Two of these plates, one on each flank of a robot's wrist housing, carry a labelling mandrel that sticks out to the left. The label's position depends on them.

Datum: the wrist's pivot, x to the right, y up, seen on the flank.

- Housing: 66 mm thick, with shoulder screws of 8 mm at (-43, 10) and (-43, 44), their shoulders reaching 10 mm out of the flank.
- Mandrel's carrier plate: its back lies at x = -101. For each side plate it has clearance holes for M5 at y = -16 and 32 and a 4 mm dowel hole at y = 8, all in a line 5 mm outside the flank.
- A washer 18 mm across turns on the pivot, against the flank.
- Load: together they carry 144 N at x = -200, up or down.

120 a year, for dry indoor use.

Position matters more than strength here, so the plate is located by fits at both ends and milled from 6061-T6 plate.

Two holes reamed to 8 mm take the shoulder screws, which locate it without separate dowels. Each plate's half of the load gives 72 N x 157 mm = 11.3 N m about them, or 330 N on each screw at their 34 mm spacing.

The left edge stands square against the carrier plate. It has two M5 threads, 14 deep, and between them a tight hole for a 4 mm dowel. All three lie at mid-thickness of the 10 mm plate, so the same piece fits either flank.

The outline joins the two joints and little else. The left edge runs from y = -30 to 52 to surround its threads, while the part at the housing stops at y = 0. The right edge ends at x = -32, well clear of the turning washer.

The model, in CadQuery:

```python
"""Mandrel side plate."""

import cadquery as cq

SIDES = (-1, 1)
LEAD = 0.5  # lead-in of bores, spigots and shaft ends
PITCH = {5: 0.8}
DOWEL_FIT, PEG_D, PEG_L = 0.02, 4, 14  # the small dowels of wrist and tool stand half in each piece

SIDE_SCREWS, SIDE_T = [(-43, y) for y in (10, 44)], 10
FITTED_D = 8
MANDREL_Y, SIDE_LEFT = 8, -101
SIDE_PLATE = [(SIDE_LEFT, -30, 0), (SIDE_LEFT, 52, 0), (-32, 52, 6), (-32, 0, 6), (-50, 0, 9), (-56, -30, 4)]
SIDE_THREAD, SIDE_THREAD_DEPTH = 5, 14
SIDE_PEG = PEG_D - DOWEL_FIT  # holds ISO 2338 dowels tight

# straight sides and rounded corners
part = cq.Workplane("XY").polyline([(x, y) for x, y, _ in SIDE_PLATE]).close().extrude(SIDE_T)
for x, y, radius in SIDE_PLATE:
    if radius:
        part = part.edges(cq.selectors.NearestToPointSelector((x, y, SIDE_T / 2))).fillet(radius)

# reamed holes of the fitted screws
part = (
    part.faces(">Z")
    .workplane(origin=(0, 0, SIDE_T))
    .pushPoints(SIDE_SCREWS)
    .cskHole(FITTED_D, FITTED_D + 2 * LEAD, 90)
)

# threads and dowel hole in the left edge
left = (SIDE_LEFT, MANDREL_Y, SIDE_T / 2)
part = (
    part.faces("<X")
    .workplane(origin=left)
    .pushPoints([(s * 24, 0) for s in SIDES])
    .cboreHole(
        SIDE_THREAD - PITCH[SIDE_THREAD],
        SIDE_THREAD,
        SIDE_THREAD_DEPTH,
        depth=SIDE_THREAD_DEPTH + 3 * PITCH[SIDE_THREAD],  # the tap drill runs on three pitches
    )
    .faces("<X")
    .workplane(origin=left)
    .cskHole(SIDE_PEG, SIDE_PEG + 2 * LEAD, 90, depth=PEG_L / 2 + 1)
)

result = part
```
